- Job: carries one drive wheel of a restaurant robot and lets it follow the floor.
- Datum: x outward from the robot's midplane, y rearward, z up from the floor; mm.
- Gearmotor: 57 diameter, 120 long, lying inboard of its face at x 166; axis at y -45, z 62.5. Pilot 28, four M5 on a 45 circle.
- Wheel: 125 diameter, inner face at x 174.
- Pivot: M8 bolt along x at y 55, z 45, through a sleeve from x 129 to 166 that must be clamped endways. The sleeve turns in a fixed block, y 35 to 75, whose underside is at z 25.
- Spring: 26 outside, 72 N, centred at x 147.5, y -97, between z 23 and a plate at z 100. Its guide takes an M5 screw.
- Travel: 5.8 degrees down, ended against the block; 1.7 up.
- Load: 133 N at the tyre, 5 N m motor reaction.
- Indoor, wet floors; 200 a year.

The motor face, pivot and spring seat lie on three sides of one space, so a single U-shaped strip can join them. I laser-cut it from 4 mm S235, bend it twice and zinc-plate it; no weld can then pull the axle out of line.

The outer cheek takes the motor and rises to z 92, under the plate. The inner cheek stands only beside the pivot, from y 35 back, because further forward the motor's body would run through it. The floor between them carries the spring, with a tapped M5 hole for the guide.

The cheeks are bent 37.5 mm apart for a 37 mm sleeve. The sleeve drops in, and the bolt draws the short inner cheek onto it.

The floor's top is at z 23, 2 mm under the block. The block's rear edge is 20 mm behind the pivot, and 20 x sin 5.8° = 2 mm, so the floor itself ends the drop.

The part in FreeCAD (millimetres):

```python
"""Right swing arm, as seen from the robot's front: it sits on the robot's own left."""

import math
import FreeCAD as App
import Part
from FreeCAD import Vector

BASE_Z = 100
PLATE = 4
WHEEL_D = 125
AXLE_Y, AXLE_Z = -45, WHEEL_D / 2  # under the loaded robot's centre of mass
MOTOR_X = 166
MOTOR_PCD = 45
MOTOR_PILOT = 28
COLLAR_L = 8
WHEEL_X = MOTOR_X + COLLAR_L
PIVOT_Y = AXLE_Y + 100
PIVOT_Z = 45
PIVOT_BLOCK = (30, 40, 75)
SLEEVE_L = 37
SWING_FORK = SLEEVE_L + 0.5  # between the cheeks as bent: the sleeve drops in, and the pivot bolt draws the inner cheek onto it
SWING_X = MOTOR_X - SLEEVE_L / 2
SWING_FLOOR, SWING_CHEEK, SWING_TOP, SWING_TAIL = 23, 56, 92, 68
SPRING_Y = AXLE_Y - 52
SIDES = (-1, 1)
SWING_ARM = ([(MOTOR_X - SWING_FORK - 2, SWING_CHEEK), (MOTOR_X - SWING_FORK - 2, SWING_FLOOR - 2), (MOTOR_X + 2, SWING_FLOOR - 2), (MOTOR_X + 2, SWING_TOP)], PLATE, 240)


def around(radius, count=4, start=45):
    return [(radius * math.cos(math.radians(start + 360 * k / count)), radius * math.sin(math.radians(start + 360 * k / count))) for k in range(count)]


def cross_hole(radius, y, z):
    """A drill along x, through both cheeks."""
    return Part.makeCylinder(radius, WHEEL_X, Vector(0, y, z), Vector(1, 0, 0))


def prism(points, way):
    return Part.Face(Part.makePolygon(points + points[:1])).extrude(way)


def strip(line, t, width):
    """A plate bent into a U, its line running down, across and up."""
    (x0, top0), (_, z), (x1, _), (_, top1) = line
    h = t / 2
    outline = [(x0 - h, top0), (x0 - h, z - h), (x1 + h, z - h), (x1 + h, top1),
               (x1 - h, top1), (x1 - h, z + h), (x0 + h, z + h), (x0 + h, top0)]
    bent = prism([Vector(px, -width / 2, pz) for px, pz in outline], Vector(0, width, 0))
    for level, radius in ((z - h, 1.5 * t + h), (z + h, 1.5 * t - h)):
        bends = [e for e in bent.Edges
                 if e.BoundBox.YLength > width - 1 and abs(e.CenterOfMass.z - level) < 0.01]
        bent = bent.makeFillet(radius, bends)
    return bent


heel, nose = (PIVOT_Y + s * PIVOT_BLOCK[1] / 2 for s in SIDES)
arm = strip(*SWING_ARM)

outline = [(AXLE_Y - SWING_TAIL, 0), (nose, 0), (nose, SWING_CHEEK), (AXLE_Y + SWING_TAIL, SWING_CHEEK),
           (AXLE_Y + 22, SWING_TOP), (AXLE_Y - 22, SWING_TOP), (AXLE_Y - SWING_TAIL, SWING_CHEEK)]
side = prism([Vector(0, y, z) for y, z in outline], Vector(WHEEL_X, 0, 0))
side = side.makeFillet(6, [e for e in side.Edges if e.BoundBox.XLength > 1])
arm = arm.common(side)

# the inner cheek ends ahead of the pivot
notch = Part.makeBox(20, 200, BASE_Z, Vector(MOTOR_X - SWING_FORK + 1.5 * PLATE - 20, heel - 200, 0))
notch = notch.makeFillet(PLATE / 2, [e for e in notch.Edges if e.BoundBox.ZLength > 1])
arm = arm.cut(notch)

holes = [cross_hole(8.3 / 2, PIVOT_Y, PIVOT_Z),
         cross_hole(MOTOR_PILOT / 2 + 0.15, AXLE_Y, AXLE_Z)]
holes += [cross_hole(5.5 / 2, AXLE_Y + y, AXLE_Z + z) for y, z in around(MOTOR_PCD / 2)]
holes.append(Part.makeCylinder(5 / 2, BASE_Z, Vector(SWING_X, SPRING_Y, 0)))  # M5
for hole in holes:
    arm = arm.cut(hole)

result = arm.removeSplitter()
Part.show(result)
```
